A screwdriver turns this rotor to one of eight positions; it shows a letter for each and carries a sliding contact. Heights are from the panel, radii from the rotor's axis.

- Cover plate: 4.2 hole, underside at 5.0, outer surface at 6.0. The letter shows through a window 3.3 wide and 2.8 high, centred 4.2 from the axis.
- Another display part sweeps across just above 4.0. It comes no nearer the axis than 2.97.
- Deck: top at 2.2, with a 7.6 hole that the rotor enters from the front. The deck takes the screwdriver's push.
- Detent: a sprung nose of radius 1.05, its centre 3.35 out when free, on the opposite side of the axis from the window, between 1.1 and -4.2. Wanted torque is 20 to 70 mN m.
- Contact spring: 0.08 thick, flat against the rotor's end at -4.6, with two 0.9 holes at 2.35 to one side and ±1.25 across. It pushes the rotor forward.
- Circuit board: -6.0 to -7.6, with a 1.6 hole on the axis.

Quantity: 200,000 a year.

Head, letter disc, detent cam and bearings have to stay in step, so they are one acetal moulding, which also slides well under the nose.

The disc is 11.2 mm across, so at its middle the window's upper edge, at 4.2 + 1.4 mm, is just reached. Its top lies at 3.8, under the sweeping part. Its underside is 0.15 mm off the deck, which takes the push. A 5.2 mm shoulder meets the cover plate.

The drum is an eight-pointed star, 2.6 mm in the valleys and 3.6 mm at the points, so it passes the 7.6 mm hole. The valleys hold the nose a few tenths of a millimetre out from its free position, as preload. The flanks rise evenly, with no flat to rest on. A bevel at one valley lets the nose in during assembly. If it ended 1.5 mm up the drum, it would have pushed the nose's centre only 3.74 mm out, and the full valley there needs 3.85 mm, so the nose would catch on a ledge of 0.1 mm. The bevel therefore runs on at its 15° to 2.2 mm; it fades out in the flanks at about 2.1 mm, and leaves no ledge.

The 4 mm head and a 1.4 mm pilot in the board guide the rotor. The drum is cored to 3.2 mm, leaving about 1 mm of wall, and 0.6 mm at the mouth of the bevel. Two 0.8 mm studs are heat-staked over the contact spring. The head has a cross recess and one full-width slot.

The part in CadQuery (millimetres):

```python
"""Mode selector, with its studs as staked.

As moulded, the studs are plain pins, 0.8 across and 1.61 long.
x points to the detent nose at the first click.
"""

import math

import cadquery as cq

DRAFT = 0.5
FRONT_Z = 6
FACE_Z = 5
DECK_Z = 1.1
NOSE_R, NOSE_Y = 1.05, 3.35  # as moulded, from the selector's axis: the star holds it a few tenths further out, as preload
MODE_NOSE = -90
MODE_CLICKS = 8
HEAD_D, HEAD_HOLE, SLOT_DEPTH = 4, 4.2, 0.6
CROSS_L = 2.8
CROSS_W = 0.8
CROSS_DEPTH = 1.6
STAR_R = 3.6
VALLEY_R = 2.6
DRUM_BORE = 3.2
DRUM_Z = -4.6
SHOULDER_D, PILOT_D, LETTER_DISC_D = 5.2, 1.4, 11.2
GEAR_Z = 2.35
GEAR_TOP = 3.8
WIPER_T = 0.08
STUDS = [(-2.35, -1.25), (-2.35, 1.25)]
STUD_D = 0.8
STUD_HEAD_D, STUD_HEAD_H = 1.4, 0.5
LOGIC_Z = -7.6
PILOT_Z = LOGIC_Z + 0.3


def polar(radius, angle):
    return radius * math.cos(math.radians(angle)), radius * math.sin(math.radians(angle))


def level(z):
    return cq.Workplane("XY", origin=(0, 0, z))


def star(points, z):
    step = 180 / points
    middle_r = (VALLEY_R + STAR_R) / 2
    outline = level(z).moveTo(VALLEY_R, 0)
    for k in range(points):
        outline = outline.threePointArc(
            polar(middle_r, (2 * k + 0.5) * step), polar(STAR_R, (2 * k + 1) * step)
        ).threePointArc(
            polar(middle_r, (2 * k + 1.5) * step), polar(VALLEY_R, (2 * k + 2) * step)
        )
    return outline.close()


def drafted(outline, depth, draft):
    """The outline carried down by depth, narrowing by the draft angle."""
    top = outline.val()
    bottom = top.offset2D(-depth * math.tan(math.radians(draft)), "intersection")[0]
    bottom = bottom.moved(cq.Location(cq.Vector(0, 0, -depth)))
    return cq.Workplane(obj=cq.Solid.makeLoft([top, bottom]))


cross_angle = 90 - MODE_NOSE

rotor = level(GEAR_Z).circle(LETTER_DISC_D / 2).extrude(GEAR_TOP - GEAR_Z)
for diameter, top in ((SHOULDER_D, FACE_Z), (HEAD_D, FRONT_Z)):
    rotor = rotor.union(level(GEAR_TOP).circle(diameter / 2).extrude(top - GEAR_TOP))
rotor = rotor.union(drafted(star(MODE_CLICKS, GEAR_Z), GEAR_Z - DRUM_Z, DRAFT))
rotor = rotor.cut(level(DRUM_Z).circle(DRUM_BORE / 2).extrude(DECK_Z - DRUM_Z, taper=DRAFT))

# lead-in for the nose, at the first click only; long enough to fade out in the flanks, without a ledge
rotor = rotor.cut(level(DRUM_Z).center(NOSE_Y + 0.2, 0).circle(NOSE_R + 0.3).extrude(2.2, taper=15))

rotor = rotor.union(level(PILOT_Z).circle(PILOT_D / 2).extrude(GEAR_TOP - PILOT_Z, taper=-DRAFT))
rotor = rotor.faces("<Z").edges().chamfer(0.3)

for turn in (0, 90):
    arm = drafted(level(FRONT_Z).rect(CROSS_L, CROSS_W), CROSS_DEPTH, 3)
    rotor = rotor.cut(arm.rotate((0, 0, 0), (0, 0, 1), cross_angle + turn))
slot = level(FRONT_Z).rect(HEAD_HOLE, CROSS_W).extrude(-SLOT_DEPTH)
rotor = rotor.cut(slot.rotate((0, 0, 0), (0, 0, 1), cross_angle))

rotor = rotor.union(
    level(DRUM_Z).pushPoints(STUDS).circle(STUD_D / 2).extrude(-WIPER_T - STUD_HEAD_H)
)
rotor = rotor.union(
    level(DRUM_Z - WIPER_T).pushPoints(STUDS).circle(STUD_HEAD_D / 2).extrude(-STUD_HEAD_H)
)

result = rotor
```
